- Holds a drive carrier's handle shut until a button is pressed; it must also let the handle snap shut by itself.
- Datum: axis of an upright 1.5 pin; x to the right, y rearward, heights from mid-height.
- The handle's lip comes from the right. Its front face is at y -3.3 and its tip at x -0.6; it is 1.4 thick and moves forward to open.
- Pull on the lip: up to 30 N forward.
- The button drives it at x -4.2, y -2.7, through a slot 1.9 wide along y and 8.0 high in a 1.2 wall, moving 2.4 rearward. A spring returns the button with 2.1 to 3.7 N.
- Room: 8.0 high, from y -5.7 to 1.9.
- It rubs on pin, lip and slot, without grease.

A strong pull on the handle must not open the latch or load the button. I put the hook straight ahead of the pin: it overlaps the lip from x -0.6 to 0.6, so the force passes through the axis and turns nothing.

Three dry rubbing faces ask for acetal, injection moulded and parted at mid-height. It is 7.6 high with a 1.7 bore.

A knob 1.7 across sits in the button's slot. The full press turns the rocker 29°, and the hook then clears the lip by about 0.5. The hook's front is sloped, so a closing lip pushes it aside against the button's spring.

The stem beside the lip is 1.3 wide. With 30 N acting 1.55 off its middle it sees about 25 MPa, well inside what acetal bears.

CAD program (CadQuery, mm):

```python
"""Catch. A rocker. Its hook lies straight in front of its pin, so that a pull on the lever can't turn it, and has a ramp for closing."""

import cadquery as cq

DRAFT = 0.5
PLAY = 0.2
PIN_D = 1.5
CATCH_HIGH, CATCH_HUB, KNOB_AT, KNOB_D, HOOK_Y, HOOK_BITE = 7.6, 1.6, (-4.2, -2.7), 1.7, -3.4, 1.2
HOOK = [(-0.9, 0), (-0.9, HOOK_Y), (HOOK_BITE / 2, HOOK_Y), (HOOK_BITE / 2, -3.7), (0.2, -4.5), (-0.4, -5), (-1.1, -5), (-2.2, -3.4)]
NECK = [(-2.3, -2.3), (KNOB_AT[0], KNOB_AT[1] - 0.55), (KNOB_AT[0], KNOB_AT[1] + 0.55), (-2.3, -1.3), (-1.1, 0.8)]

catch = cq.Workplane("XY").polyline(HOOK + NECK).close().extrude(CATCH_HIGH / 2, taper=DRAFT)
for at, r in (((0, 0), CATCH_HUB), (KNOB_AT, KNOB_D / 2)):
    catch = catch.union(cq.Workplane("XY").moveTo(*at).circle(r).extrude(CATCH_HIGH / 2, taper=DRAFT))

result = (
    catch.mirror("XY", union=True)
    .faces(">Z")
    .workplane(origin=(0, 0, 0))
    .hole(PIN_D + PLAY)
)
```
